Joins a mower's blade disc to its motor shaft. Each machine has two cutters with the same seat on their shafts, so 80,000 are needed a year.

Measured downward from the shaft's shoulder:
- Shaft: Ø10 above the shoulder, Ø8 below it with a flat 3.2 mm from the axis. An M4 screw in its end pulls everything up against the shoulder.
- The disc's upper face lies at 8 mm. It is 3 mm thick there, with a bore of Ø12.6 and three 4.4 mm holes on radius 21. Its M4 screws come from below and reach 5 mm past it.
- At 17 mm follows a Ø12 washer, or on the other cutter a ball bearing's inner ring with an outside of Ø12.5. The outer ring must stay free.
- A fixed collar with a bore of Ø21 ends at 1 mm.
- Up to 0.3 N m, 3,000 rpm, blade strikes, wet grass.

The neighbours ask for three round steps on one axis and a bore with a flat. That is a shape for pressing and sintering: everything lies along the press's stroke, and the flat costs no broaching. Stainless steel suits the wet grass.

The top step is Ø18 × 2, which takes the shaft's shoulder and turns freely inside the collar. The middle one is a flange of Ø52, 6 mm thick. It covers the screw circle and gives the M4 threads more depth than the 5 mm that the screws use. The threads are drilled and tapped after sintering.

The lowest step, Ø12.4 × 9, centres the disc. Its end presses only on the bearing's inner ring, so the outer ring turns free. The bore is 8.06 mm with its flat at 3.23, a close slip fit over the full 17 mm that carries the torque without a key.

The model, in FreeCAD:

```python
"""Disc hub. z points up; the shaft's shoulder lies at z = 20, on the hub's top."""

import math
import FreeCAD as App
import Part
from FreeCAD import Vector

DISC_SCREW_R = 21
HUB_LEVELS = (3, 12, 18, 20)  # pilot, flange, boss, top
HUB_DIAMETERS = (12.4, 52, 18)
SPINDLE = (10, 8, 3.2)  # journal, seat, flat from the axis
SPINDLE_BORE = (SPINDLE[1] + 0.06, SPINDLE[2] + 0.03)


def polar(radius, angle):
    return radius * math.cos(math.radians(angle)), radius * math.sin(math.radians(angle))


def peg(diameter, start, end, spot=(0, 0)):
    """A round prism with this diameter from the height start to the height end."""
    return Part.makeCylinder(diameter / 2, end - start, Vector(*spot, start))


def flatted_face(diameter, flat, z):
    """A circle with a flat, so far from its middle."""
    reach = math.sqrt(diameter**2 / 4 - flat**2)
    a, b = Vector(flat, reach, z), Vector(flat, -reach, z)
    arc = Part.Arc(a, Vector(-diameter / 2, 0, z), b)
    return Part.Face(Part.Wire([arc.toShape(), Part.LineSegment(b, a).toShape()]))


def flatted(diameter, flat, start, end):
    return flatted_face(diameter, flat, start).extrude(Vector(0, 0, end - start))


def disc_screws():
    return [polar(DISC_SCREW_R, 60 + 120 * k) for k in range(3)]


def make_disc_hub():
    levels, diameters = HUB_LEVELS, HUB_DIAMETERS
    pegs = [peg(d, start, end) for d, start, end in zip(diameters, levels, levels[1:])]
    hub = pegs[0].multiFuse(pegs[1:]).removeSplitter()
    hub = hub.cut(flatted(*SPINDLE_BORE, levels[0], levels[-1]))
    for spot in disc_screws():
        hub = hub.cut(peg(4, levels[1], levels[2], spot))
    return hub.removeSplitter()


result = make_disc_hub()
Part.show(result)
```
